An encoder reads the angle of a steel shoulder shaft from a small magnet in the shaft's end. Steel close round the magnet would short its field, so it needs a holder.

- The shaft's end has a pocket 14 mm in diameter and 9 mm deep, on its axis.
- Magnet: a disc 6 mm in diameter and 3 mm thick.
- The encoder's nose is 9.9 mm in diameter and reaches 2.5 mm into the shaft's end. It must run in the holder as in a plain bearing, because the printed cap behind it is not accurate enough to centre it.
- The shaft swings through 120° at up to about 240° a second, with no load on the holder.
- Nothing may stand out of the pocket.
- Ten are needed a year.

The holder must be non-magnetic and must run true to the shaft. Aluminium 7075 does both and turns cleanly, so the cup is turned and drilled from bar, then faced.

It is 13.9 mm across, which leaves 0.1 mm for glue in the pocket, and 9 mm long, so it ends flush. A small chamfer leads it in.

The front has a recess 10 mm wide and 3 mm deep. The encoder's nose turns in it with half a millimetre to spare at the bottom, so the shaft itself centres the encoder. Behind it, a 6.1 mm hole takes the magnet, glued in, with its face level with the recess's floor.

That leaves 3.9 mm of aluminium round the magnet and 3 mm behind it, which keeps the steel away on every side but the encoder's.

The model, in CadQuery:

```python
"""Magnet cup."""

import cadquery as cq

LEAD = 0.4
MAGNET_D, MAGNET_H, MAGNET_CUP = 6, 3, (14, 9)
ENCODER_PILOT = (10, 3)  # the encoder's nose runs in this recess over the magnet, so its cap only keeps it from turning


def make_magnet_cup():
    """Keeps the encoder's magnet from the steel shaft, which would short its field."""
    d, h = MAGNET_CUP[0] - 0.1, MAGNET_CUP[1]
    return (
        cq.Workplane("XY")
        .circle(d / 2)
        .extrude(h)
        .faces(">Z")
        .edges()
        .chamfer(LEAD)
        .faces("<Z")
        .workplane()
        .cboreHole(MAGNET_D + 0.1, *ENCODER_PILOT, depth=ENCODER_PILOT[1] + MAGNET_H)
    )


result = make_magnet_cup()
```
